This is the fixed half of the hinge in a drone's folding arm. Put the datum on the arm's axis, level with the hinge pin, with x outward. A 50 mm carbon tube arrives from the inner side and may reach x −38. The 10 mm pin is upright at y 26, and the moving half is 60 mm high over its bushes. That half has a 56 mm round sleeve, which swings out toward +y, and a flat at y −27.5 from x 69 to 99 that must meet a firm stop. A clasp at x 83 needs two 5 mm pins parallel to the arm, at y 0, z ±40. Its safety catch takes two M3 screws at x 78 and 88, on a face at y −35. Rotor lift bends the joint with 240 N m, and the clasp presses the flat home with 600 N. Cables pass through the middle. One shape must serve both hands; 20,000 a year.

I choose a channel that wraps the sleeve and opens toward +y. It is the same above and below the arm's axis, so turning it over gives the other hand.

Lift reaches the two cheeks as a couple. With their middles 65 mm apart, each takes 240,000 / 65 = 3.7 kN. On a 10 mm pin in a 4.95 mm cheek that is 75 MPa of bearing pressure, comfortable for 7075-T6. The gap is 60.1 mm, so the hinge has 0.1 mm of play.

At 20,000 a year I drop-forge the blank and machine what must be true: the cheeks, the 13.4 mm wide stop, which a 16 mm cutter clears in one pass, and the tube seat. The seat is 50.2 mm in bore and 54 mm long, which leaves room for glue. Two rivet holes clock the tube and back up the glue. Lugs at the channel's outer end carry the clasp pins, close to the stop, so the clasp's pull goes straight into it. A 47 mm way lets the cables through.

CAD program (CadQuery, mm):

```python
"""Fold fork."""

import math
import cadquery as cq


def tan(angle):
    return math.tan(math.radians(angle))


def both_v(half):
    return [*half, *[(c[0], -c[1], *c[2:]) for c in reversed(half) if c[1]]]


def rect(u0, u1, v0, v1, radius=0):
    return [(u, v, radius) if radius else (u, v) for u, v in ((u0, v0), (u1, v0), (u1, v1), (u0, v1))]


def centred(width, height, radius=0, about=(0, 0)):
    return rect(about[0] - width / 2, about[0] + width / 2, about[1] - height / 2, about[1] + height / 2, radius)


DIE_DRAFT = 1.5  # die castings and forgings
TUBE_SEAT = 50.2
FOLD_PIN = (0, 26)
FOLD_PIN_D = 10
STOP_LAND, STOP_FACE, STOP_W, FORK_CHANNEL, FORGE_STOCK = (70, 98), 27.5, 16, 57.2, 1  # the stop's forged land, its milled level and the cut's width; the forged channel's diameter; the stock for machining
FORK_MOUTH, FORK_STOP, FORK_START, FORK_END = -92, -38, -34, 100
FORK_HALF, FORK_GAP, FORK_OVER, FORK_MILLED_FROM = 33.5, 60.1, 70, -7
FORK_FLANK = [(FORK_START, FORK_HALF, 3), (-17, FORK_HALF), (-14, 37), (14, 37), (17, FORK_HALF), (78.2, FORK_HALF), (78.2, 47), (87.8, 47), (87.8, FORK_HALF), (FORK_END, FORK_HALF)]
FORK_SECTION = [(45, 37.5), (6, 37.5), (5.2, 45.5, 5), (-5.2, 45.5, 5), (-6, 31.5), (-13, 31, 12), (-31, 13, 12)]
FORK_PLAN = [(-60, -40), (105, -40), (105, 8), (66, 8, 4), (60, 24, 8), (24, 27, 10), (11, 40, 12), (-11, 40, 12), (-22, 29, 6), (-35, 27, 10), (-60, 6)]
KNUCKLE_D = 56
FORK_WAY = 47
RIVET_HOLE = 4.9
RIVET_SEAT = KNUCKLE_D / 2
FORK_RIVETS = [(-76, 0)]
CLASP_X = 83
CLASP_PIN_D = 5
STRAP_PIN = (0, -40)
CATCH_PIN = (0, 40)
SAFETY_SEAT = 35
SAFETY_SCREWS = [(-5, 0), (5, 0)]
SIDE, REAR = "YZ", "XZ"  # sketches in (y, z) that face +x, and in (x, z) that face -y


def corner_arcs(corners):
    """For each corner (u, v) or (u, v, radius): where its rounding starts, its middle and its end."""
    arcs = []
    for before, corner, after in zip([corners[-1], *corners[:-1]], corners, [*corners[1:], corners[0]]):
        p = cq.Vector(*corner[:2])
        if len(corner) < 3 or not corner[2]:
            arcs.append((p, None, p))
            continue
        a, b = (cq.Vector(*before[:2]) - p).normalized(), (cq.Vector(*after[:2]) - p).normalized()
        half, radius, inward = math.acos(a.dot(b)) / 2, corner[2], (a + b).normalized()
        centre = p + inward * (radius / math.sin(half))
        arcs.append((p + a * (radius / math.tan(half)), centre - inward * radius, p + b * (radius / math.tan(half))))
    return arcs


def inset(corners, by):
    """The same outline, a wall's thickness further in."""
    points = [cq.Vector(*c[:2]) for c in corners]
    sense = math.copysign(1, sum(a.cross(b).z for a, b in zip(points, points[1:] + points[:1])))
    moved = []
    for before, p, after, corner in zip(points[-1:] + points[:-1], points, points[1:] + points[:1], corners):
        a, b = (p - before).normalized(), (after - p).normalized()
        q = p + cq.Vector(-a.y - b.y, a.x + b.x) * (sense * by / (1 + a.dot(b)))
        moved.append((q.x, q.y, *[max(r - by * math.copysign(1, a.cross(b).z * sense), 0.5) for r in corner[2:]]))
    return moved


def outline(corners, plane="XY", level=0):
    """A closed wire through corners (u, v) or (u, v, radius)."""
    arcs = corner_arcs(corners)
    at = arcs[0][0]
    sketch = cq.Workplane(plane).workplane(offset=level).moveTo(at.x, at.y)
    for start, middle, end in arcs:
        if (start - at).Length > 1e-6:
            sketch = sketch.lineTo(start.x, start.y)
        if middle is not None:
            sketch = sketch.threePointArc((middle.x, middle.y), (end.x, end.y))
        at = end
    return sketch.close()


def pad(corners, start, end, draft=0, plane="XY"):
    """Extrudes an outline from one level of the plane to another; with draft it narrows toward the end."""
    base = outline(corners, plane, start)
    if draft:
        tip = outline(inset(corners, abs(end - start) * tan(draft)), plane, end)
        return cq.Workplane(obj=cq.Solid.makeLoft([base.val(), tip.val()], True))
    return base.extrude(end - start)


def holes(centres, diameter, start, end, plane="XY"):
    return cq.Workplane(plane).workplane(offset=start).pushPoints(centres).circle(diameter / 2).extrude(end - start)


def turned(profile):
    """Revolves a profile of (radius, x) corners about the x axis."""
    return (
        cq.Workplane("XY")
        .polyline([(x, radius) for radius, x in profile])
        .close()
        .revolve(360, (0, 0, 0), (1, 0, 0))
        .rotate((0, 0, 0), (1, 0, 0), 17)
    )


MIDDLE = [(0, 0)]


def tube_seat(mouth, stop):
    """The bored seat of an arm tube, with its lead-in."""
    way, r = math.copysign(1, stop - mouth), TUBE_SEAT / 2
    return turned([(0, mouth), (r + 0.5, mouth), (r, mouth + way * 0.5), (r, stop), (0, stop)])


def fork_channel():
    """The room for the knuckle."""
    radius = FORK_CHANNEL / 2
    lip = radius + 45 * tan(1.2)
    back, lean = FORK_START + 5, 50 * tan(DIE_DRAFT)
    return (
        cq.Workplane(SIDE)
        .workplane(offset=FORK_START)
        .moveTo(0, radius)
        .threePointArc((-radius, 0), (0, -radius))
        .lineTo(45, -lip)
        .lineTo(45, lip)
        .close()
        .extrude(170)
        .intersect(pad([(back + lean, -50), (140, -50), (140, 50), (back - lean, 50)], -50, 50))
        .cut(pad(rect(*STOP_LAND, -7, 7, 2), radius + 0.5, STOP_FACE - FORGE_STOCK, 10, REAR))
    )


def fork_forging():
    flank = both_v(FORK_FLANK)
    part = pad(flank, 0, -42, DIE_DRAFT, REAR).union(pad(flank, 0, 42, DIE_DRAFT, REAR))
    for side, reach in ((-1, -11), (-1, 30), (1, -11), (1, 30)):  # the cheeks run out onto the sleeve
        part = part.union(pad(centred(30, 5.5, 0, (FORK_START - 7, side * 29.5)), 0, -reach, DIE_DRAFT, REAR))
    end = FORK_MOUTH - 2 * FORGE_STOCK
    return (
        part.intersect(pad(both_v(FORK_SECTION), -62, 110, plane=SIDE))
        .intersect(pad(FORK_PLAN, -50, 50))
        .union(turned([(0, end - 1), (27.6, end - 1), (28.2, -60), (30, -57), (30, -44), (31.5, FORK_START), (25, FORK_START + 2), (0, FORK_START + 2)]))
        .union(pad(centred(24, 13, 3, (CLASP_X, 0)), 30, SAFETY_SEAT, 7, REAR))
        .cut(fork_channel())
    )


def make_fold_fork():
    part = (
        fork_forging()
        .cut(holes(MIDDLE, 70, FORK_MOUTH, FORK_MOUTH - 5, SIDE))
        .cut(holes(MIDDLE, FORK_WAY, FORK_MOUTH, FORK_STOP + 11, SIDE))
        .cut(pad(rect(STOP_LAND[0] - STOP_W / 2, 130, -STOP_W / 2, STOP_W / 2, STOP_W / 2), STOP_FACE, 20, plane=REAR))
        .cut(tube_seat(FORK_MOUTH, FORK_STOP))
        .cut(pad(rect(-22, 70, -FORK_GAP / 2, FORK_GAP / 2, 6.5), 1, -50, plane=REAR))
    )
    for side in (-1, 1):
        part = part.cut(pad(centred(60, 6, 0, (0, side * (FORK_OVER / 2 + 3))), -FORK_MILLED_FROM, -50, plane=REAR))
    return (
        part.cut(holes([FOLD_PIN], FOLD_PIN_D, -50, 50))
        .cut(holes(FORK_RIVETS, RIVET_HOLE, -RIVET_SEAT - 1, RIVET_SEAT + 1))
        .cut(holes([(CLASP_X + x, z) for x, z in SAFETY_SCREWS], 3, SAFETY_SEAT, STOP_FACE, REAR))
        .cut(holes([STRAP_PIN, CATCH_PIN], CLASP_PIN_D, CLASP_X - 10, CLASP_X + 10, SIDE))
    )


result = make_fold_fork()
```
